A weighbeam on a livestock scale is pulled down by a 6 mm rod with a hooked end. Between beam and rod we need a shackle of two equal halves, one each side of the beam. You are designing the half; 300 a year.

Heights are below the knife edge that carries it, and widths from the beam's middle plane. The knife has a usable edge from 9.5 to 18 mm out on each side. The beam is 12 mm thick and reaches 47 mm down, with 8.5 mm screw heads under it to 52 mm. A steel base lies 103 mm down, and stand cheeks are 20 mm out. The rod's hook is 12 mm wide and 18 mm deep inside, so to hook on upright it needs a window at least 24 mm high in the shackle.

The pull is at most 510 N, shared by both halves. The rod must swivel freely and pull centrally. Friction on the edge must be negligible. The place is damp but can be greased.

Strength hardly matters at 255 N a half; the edge and the central pull do. Two straight plates would leave the rod hanging between them on a cross bolt. Instead each half is joggled inward below the beam, so that the two meet back to back and the rod hooks through both at once.

The half is 3 mm plate, 40 mm wide, and stands 11 mm out beside the beam, which leaves 5 mm clear. The joggle's bend begins about 49 mm below the edge, where the beam has ended and the screw heads are narrow. The loop ends 91 mm down, 12 mm above the base. Two 3 mm rivets join the halves, and together they are 6 mm thick in the 12 mm hook.

The bearing is a 12 mm bore, so only the knife's edge touches it. The steel is 16MnCr5: laser-cut, joggled while soft, case-hardened at the eye only, then ground in the bore. The rivet holes and bends stay tough.

The part in FreeCAD (millimetres):

```python
"""Beam link. The origin is the bore's centre, 6 mm below the knife edge; Y points up, and Z out from the beam's middle plane."""

from math import cos, radians, tan
import FreeCAD as App
import Part
from FreeCAD import Vector

SMALL_BORE = 12
LINK_GAP = 22
LOOP_W, LOOP_LEG, LOOP_TOP, LOOP_END = 40, 9, 17, 40
BEAM_LOOP = 45
LOOP_T, JOGGLE, JOGGLE_R, LOOP_BRIDGE, RIVET_D = 3, 35, 6, 6, 3  # the window begins on the joggle's slope


def upright_edges(solid):
    return [e for e in solid.Edges if abs(e.tangentAt(e.FirstParameter).z) > 0.99]


def loop_blank(r, eye, top, corner):
    z = -LINK_GAP
    sides = Part.makePolygon([
        Vector(r, eye, z),
        Vector(r, top, z),
        Vector(-r, top, z),
        Vector(-r, eye, z),
    ])
    arc = Part.Arc(Vector(-r, eye, z), Vector(0, eye - r, z), Vector(r, eye, z))
    outline = Part.Wire(sides.Edges + [arc.toShape()])
    blank = Part.Face(outline).extrude(Vector(0, 0, 2 * LINK_GAP))
    corners = [e for e in upright_edges(blank) if e.CenterOfMass.y > top - 0.001]
    return blank.makeFillet(corner, corners)


def loop_body(joggle, window):
    eye = LOOP_W / 2 - joggle - LOOP_END
    bore = Part.makeCylinder(SMALL_BORE / 2, 2 * LINK_GAP, Vector(0, 0, -LINK_GAP))
    rivets = [
        Part.makeCylinder((RIVET_D + 0.1) / 2, 2 * LINK_GAP, Vector(x, y, -LINK_GAP))
        for x, y in loop_rivets(joggle)
    ]
    body = loop_blank(LOOP_W / 2, eye, LOOP_TOP, 6)
    body = body.cut(loop_blank(LOOP_W / 2 - LOOP_LEG, eye, -window, 3))
    for hole in [bore] + rivets:
        body = body.cut(hole)
    return body


def loop_rivets(joggle):
    reach = (LOOP_W - LOOP_LEG) / 2 * cos(radians(45))
    return [(s * reach, LOOP_W / 2 - joggle - LOOP_END - reach) for s in (-1, 1)]


joggle = BEAM_LOOP

out, run, half = (LINK_GAP + LOOP_T) / 2, LINK_GAP / 2 / tan(radians(JOGGLE)), LOOP_W / 2 - LOOP_LEG

# corners of the joggled strip, above and below its middle line
mitre = LOOP_T / 2 * tan(radians(JOGGLE / 2))
upper_out = (-joggle - mitre, LINK_GAP / 2 + LOOP_T)
upper_in = (-joggle + mitre, LINK_GAP / 2)
lower_in = (-joggle - run - mitre, LOOP_T)
lower_out = (-joggle - run + mitre, 0)


def bend(solid, point):
    return min(solid.Edges, key=lambda e: (e.CenterOfMass - Vector(0, *point)).Length)


# the strip runs 1 mm past the loop at both ends
strip_top, strip_end = LOOP_TOP + 1, -joggle - LOOP_END - 1
profile = [
    (strip_top, LINK_GAP / 2 + LOOP_T),
    upper_out,
    lower_in,
    (strip_end, LOOP_T),
    (strip_end, 0),
    lower_out,
    upper_in,
    (strip_top, LINK_GAP / 2),
]
outline = Part.makePolygon([Vector(-LOOP_W, y, z) for y, z in profile + profile[:1]])
strip = Part.Face(outline).extrude(Vector(2 * LOOP_W, 0, 0))
strip = strip.makeFillet(JOGGLE_R + LOOP_T, [bend(strip, upper_out), bend(strip, lower_out)])
strip = strip.makeFillet(JOGGLE_R, [bend(strip, upper_in), bend(strip, lower_in)])

slope_window = Part.makeBox(
    2 * half, run + 2 - LOOP_BRIDGE, 2 * LOOP_T, Vector(-half, -(run + 2), -LOOP_T)
)
slope_window = slope_window.makeFillet(3, upright_edges(slope_window))
slope_window.Placement = App.Placement(
    Vector(0, -joggle, out), App.Rotation(Vector(1, 0, 0), JOGGLE)
)

result = strip.common(loop_body(joggle, joggle + run / 2)).cut(slope_window).removeSplitter()
Part.show(result)
```
